- Carries a welding torch's tilting clamp out from a vertical slide, with its reach and the torch's angle adjustable.
- Datum: midway between its two fixing screws; x toward the seam, y up.
- Fixing: M5 screws at (-8, -10) and (8, 10), on a flat face 48 x 36 mm.
- Clamp's bracket: flat, with two M5 threads 18.5 mm apart. One is the tilt's pivot, at y -7; the other locks it.
- Tilt 35 to 60°: the locking screw lies 18° above the horizontal from the pivot at 35°, and 7° below it at 60°. The ends are to act as stops.
- Reach: the pivot from 36 to 98 mm.
- Load: 30 N, acting 7 mm beyond the pivot, with the torch's axis 30 mm in front of the arm.
- Hot spatter.
- Made in 400 a year.

Both neighbours have flat faces in parallel planes, so the arm is a flat plate: 5 mm S355, laser-cut and zinc plated, with no bend.

Two parallel slots, 5.5 mm wide and 20 mm apart, give 62 mm of reach. The two screws stand 16 mm apart along the slots, so when they are slackened the arm tips only by the slots' 0.5 mm play: about 1.8° either way, or 3 mm at the torch when fully out. Fully out, 30 N x 105 mm is 3.2 N m; the slotted section of 36 x 5 mm sees about 4 MPa. Strength doesn't set the thickness. The torch hangs 30 mm to one side and twists the plate, and stiffness in twist goes with the cube of thickness, so I keep 5 mm.

The end is a round head of 25 mm radius about the pivot, with room for the arc slot. The slot's length sets the tilt's two stops. The pivot's hole is 5.2 mm, closer than the slots, so the torch keeps its centre while it is tilted.

The model, in FreeCAD:

```python
"""Torch arm. Lies in x and y; y is up. The clamp's bracket lies on z = 0.

The origin is fixed in the arm, 79.5 mm behind the pivot. The brief's datum, between the fixing screws,
is at the same height, at x = 43 with the arm drawn in and x = -19 with it fully out.
"""

import FreeCAD as App
import Part
from FreeCAD import Vector
from math import cos, degrees, radians, sin, sqrt

CLEARANCE = {3: 3.4, 4: 4.5, 5: 5.5, 6: 6.6, 8: 8.4, 10: 10.5}
ARM_H = 36
ARM_T = 5
ARM_TAIL = -34
ARM_SLOT_X, ARM_SLOT_Z = (-26.5, 51), 10
ARM_HEAD_X, ARM_HEAD_R = 79.5, 25
ARM_HEAD_Z = ARM_H / 2 - ARM_HEAD_R
TILT, TILT_RANGE, LOCK_R = 53, (35, 60), 18.5
PZ = Vector(0, 0, 1)


def polar(radius, angle):
    return Vector(radius * cos(radians(angle)), radius * sin(radians(angle)), 0)


def plate(*curves):
    outline = Part.Wire([curve.toShape() for curve in curves])
    return Part.Face(outline).extrude(PZ * ARM_T)


def straight_slot(x0, x1, y, width):
    r = width / 2
    a, b = Vector(x0, y - r, 0), Vector(x1, y - r, 0)
    c, d = Vector(x1, y + r, 0), Vector(x0, y + r, 0)
    return plate(
        Part.LineSegment(a, b),
        Part.Arc(b, Vector(x1 + r, y, 0), c),
        Part.LineSegment(c, d),
        Part.Arc(d, Vector(x0 - r, y, 0), a),
    )


def arc_slot(radius, start, sweep, width):
    r, middle, end = width / 2, start + sweep / 2, start + sweep
    a, b = polar(radius + r, start), polar(radius + r, end)
    c, d = polar(radius - r, end), polar(radius - r, start)
    return plate(
        Part.Arc(a, polar(radius + r, middle), b),
        Part.Arc(b, polar(radius, end) + polar(r, end + 90), c),
        Part.Arc(c, polar(radius - r, middle), d),
        Part.Arc(d, polar(radius, start) + polar(r, start - 90), a),
    )


TILT_HOLE = 5.2
CROOK_R, CORNER_R = 12, 3

head, (x0, x1) = Vector(ARM_HEAD_X, ARM_HEAD_Z, 0), ARM_SLOT_X
top, bottom = ARM_H / 2, -ARM_H / 2

# The crook's round touches the arm's lower edge and the head
crook_y = bottom - CROOK_R
crook_x = ARM_HEAD_X - sqrt((ARM_HEAD_R + CROOK_R) ** 2 - (ARM_HEAD_Z - crook_y) ** 2)
crook = Vector(crook_x, crook_y, 0)
to_head = (head - crook).normalize()
crook_start = Vector(crook_x, bottom, 0)
crook_mid = crook + (to_head + Vector(0, 1, 0)).normalize() * CROOK_R
crook_end = crook + to_head * CROOK_R

head_top = Vector(ARM_HEAD_X, top, 0)
tail_x = ARM_TAIL + CORNER_R
upper = Vector(tail_x, top - CORNER_R, 0)
lower = Vector(tail_x, bottom + CORNER_R, 0)

arm = plate(
    Part.LineSegment(head_top, Vector(tail_x, top, 0)),
    Part.Arc(Vector(tail_x, top, 0), upper + polar(CORNER_R, 135), Vector(ARM_TAIL, upper.y, 0)),
    Part.LineSegment(Vector(ARM_TAIL, upper.y, 0), Vector(ARM_TAIL, lower.y, 0)),
    Part.Arc(Vector(ARM_TAIL, lower.y, 0), lower + polar(CORNER_R, 225), Vector(tail_x, bottom, 0)),
    Part.LineSegment(Vector(tail_x, bottom, 0), crook_start),
    Part.Arc(crook_start, crook_mid, crook_end),
    Part.Arc(crook_end, Vector(ARM_HEAD_X + ARM_HEAD_R, ARM_HEAD_Z, 0), head_top),
)
for s in (-1, 1):
    arm = arm.cut(straight_slot(x0, x1, s * ARM_SLOT_Z, CLEARANCE[5]))
arm = arm.cut(Part.makeCylinder(TILT_HOLE / 2, ARM_T, head))

spare = degrees((CLEARANCE[5] - 5) / 2 / LOCK_R)
slot = arc_slot(LOCK_R, TILT - TILT_RANGE[1] + spare, TILT_RANGE[1] - TILT_RANGE[0] - 2 * spare, CLEARANCE[5])
arm = arm.cut(slot.translated(head))

result = arm
Part.show(result)
```
